A soft cover is wanted for the palm side of a pair of pruning shears, where a wet hand presses with up to 300 N and tries to slide along the handle. It covers a painted aluminium waist that runs between two shoulders, at 38.5 and 104.5 mm from the blade's pivot; the waist is 14 mm thick and about 11 to 12 mm deep. The front shoulder rises above the waist by 2 mm on the flat sides, 1.3 mm beneath and only 0.2 mm on the palm side; the rear one by 0.6, 0.8 and 1.3 mm. Each side of the waist has four pockets along its middle, centred 47, 62.5, 78 and 93.5 mm from the pivot, each 13.5 × 3 mm at the floor and 3.2 mm deep. Sap, rain and sun reach it, and 100,000 are needed each year.

The cover must not creep along the handle or turn on it. A sleeve pushed on would have to stretch over a shoulder and could slide again when wet, so thermoplastic rubber is moulded straight over the painted casting.

It flows into the eight pockets and sets there as keys 3.2 mm deep, which carry the pull along the handle. The two shoulders stop its ends, but are too low to cover a full wall. At 1.4 mm it would stand 1.2 mm proud of the front one on the palm side, and of the rear one by 0.1 mm there, 0.8 mm on the flat sides and 0.6 mm beneath. A hand can catch such edges and peel them, so the cover runs down to its ends. At the rear it is 1.3 mm thick on the palm side, 0.5 mm on the flat sides and 0.8 mm beneath, flush with the shoulder to within 0.2 mm. Only at the rounded edges of the palm side does it lie deeper, by up to 0.5 mm, which leaves no rubber to catch.

At the front, the shoulder's 0.2 mm on the palm side is too little: rubber that thin would tear. The cover keeps 0.5 mm there and so still stands 0.3 mm proud. The casting's designer is asked to raise the shoulder by that 0.3 mm on the palm side; until then a hand can still pick at this edge, and it remains the cover's weak spot.

Away from the ends the wall is about 1.1 to 1.4 mm: 1.4 mm on the flat sides, for 16.8 mm over the cover. Between the keys it changes gently, which helps it to fill and cool evenly, and a thin wall doesn't squirm under the palm. The outside follows the waist's gentle swell, with edges rounded by up to 6 mm on the palm side.

The part in CadQuery (millimetres):

```python
"""Grip."""

from math import cos, radians, sin, tan

import cadquery as cq

HALF = 9
DRAFT = 2
NECK = [(35, -0.9, 1.5, 1), (95, 3.9, 60, 1), (108, 3, 1.5, 1), (108, 13.7, 4, 3.5), (88, 16.5, 120, 4), (44, 10.6, 20, 3.6), (35, 11.3, 3.3, 2.8)]
# The outline runs down to the rear shoulder, and on the palm side to the front one, so that no thick edge is left to peel
GRIP = [(33, -2.2, 2, 1.5), (95, 2.7, 60, 1.5), (116, 2.1, 2, 3), (116, 13.7, 5.5, 6), (88, 18, 120, 6),
        (44, 11.8, 25, 5), (33, 11.3, 4, 3.5)]
NECK_HALF, GRIP_HALF = 7, 8.4
GRIP_FROM, GRIP_TO = 38.5, 104.5
GRIP_END = 7.5  # half the cover's thickness at the rear shoulder
KEYS = [(47, 5.3), (62.5, 7), (78, 8.7), (93.5, 10)]
KEY_SLOPE, KEY_LONG, KEY_FLOOR = 5, 13.5, 3.8
KEY_WIDE, KEY_DRAFT, CORE_R = 3, 3.5, 0.8


def loop(corners, radii):
    """A closed wire with rounded corners."""
    arcs = []
    for k, (b, r) in enumerate(zip(corners, radii)):
        u, v = (b - corners[k - 1]).normalized(), (corners[(k + 1) % len(corners)] - b).normalized()
        reach = r * tan(u.getAngle(v) / 2)
        arcs.append(cq.Edge.makeTangentArc(b - u * reach, u, b + v * reach))
    return cq.Wire.assembleEdges(
        [edge for a, b in zip(arcs, arcs[1:] + arcs[:1]) for edge in (a, cq.Edge.makeLine(a.endPoint(), b.startPoint()))]
    )


def cushion(outline, half):
    """A cast body: the outline, drafted both ways from the parting, with edges whose radius changes from corner to corner."""
    points = [cq.Vector(x, y, 0) for x, y, _, _ in outline]

    def level(rise, angle):
        corners, radii = [], []
        for k, (_, _, corner, edge) in enumerate(outline):
            u, v = (points[k] - points[k - 1]).normalized(), (points[(k + 1) % len(points)] - points[k]).normalized()
            z = rise * (half - edge * (1 - sin(radians(angle))))
            inset = z * tan(radians(DRAFT)) + edge * (1 - cos(radians(angle)))
            inward = cq.Vector(0, 0, 1).cross(u + v)
            corners.append(points[k] + inward * (inset / (1 + u.dot(v))) + cq.Vector(0, 0, z))
            radii.append(max(corner - inset, 0.3) if u.cross(v).z > 0 else corner)
        return loop(corners, radii)

    def skin(wires, ruled=False):
        """The sides of a loft, without its flat ends."""
        ends = (wires[0].Center().z, wires[-1].Center().z)
        faces = cq.Solid.makeLoft(wires, ruled).Faces()
        return [
            face for face in faces
            if face.BoundingBox().zlen > 0.01 or min(abs(face.Center().z - z) for z in ends) > 0.01
        ]

    rounds = [level(1, angle) for angle in (0, 22.5, 45, 67.5, 90)]
    # The first round's height changes from corner to corner, so its loft is closed by the drafted sides, not by a flat end.
    sides = cq.Workplane(obj=cq.Compound.makeCompound(
        [cq.Face.makeRuledSurface(a, b) for a, b in zip(level(0, 0).Edges(), rounds[0].Edges())]
    )).faces().vals()
    edges = [
        face for face in skin(rounds)
        if face.BoundingBox().zmax > half - 0.01
    ]
    faces = [*sides, *edges, cq.Face.makeFromWires(rounds[-1])]
    shell = cq.Shell.makeShell(faces + [face.mirror("XY") for face in faces])
    return cq.Workplane(obj=cq.Solid.makeSolid(shell))


# The stretch of the upper handle between the grip's two shoulders. Its slopes bring the flat sides down to the rear one.
lean, end_lean = 12 * tan(radians(DRAFT)), GRIP_END * tan(radians(DRAFT))
grip_zone = (
    cq.Workplane("XZ")
    .polyline([(GRIP_FROM, 0), (GRIP_FROM - lean, -12), (GRIP_TO + end_lean, -GRIP_END),
               (GRIP_TO, 0), (GRIP_TO + end_lean, GRIP_END), (GRIP_FROM - lean, 12)])
    .close()
    .extrude(30, both=True)
)

keys = (
    cq.Workplane("XY", origin=(0, 0, KEY_FLOOR))
    .pushPoints(KEYS)
    .slot2D(KEY_LONG, KEY_WIDE, KEY_SLOPE)
    .extrude(HALF - KEY_FLOOR, taper=-KEY_DRAFT)
    .faces("<Z")
    .edges()
    .fillet(CORE_R)
)
neck = cushion(NECK, NECK_HALF).cut(keys).cut(keys.mirror("XY"))

result = cushion(GRIP, GRIP_HALF).intersect(grip_zone).cut(neck)
```
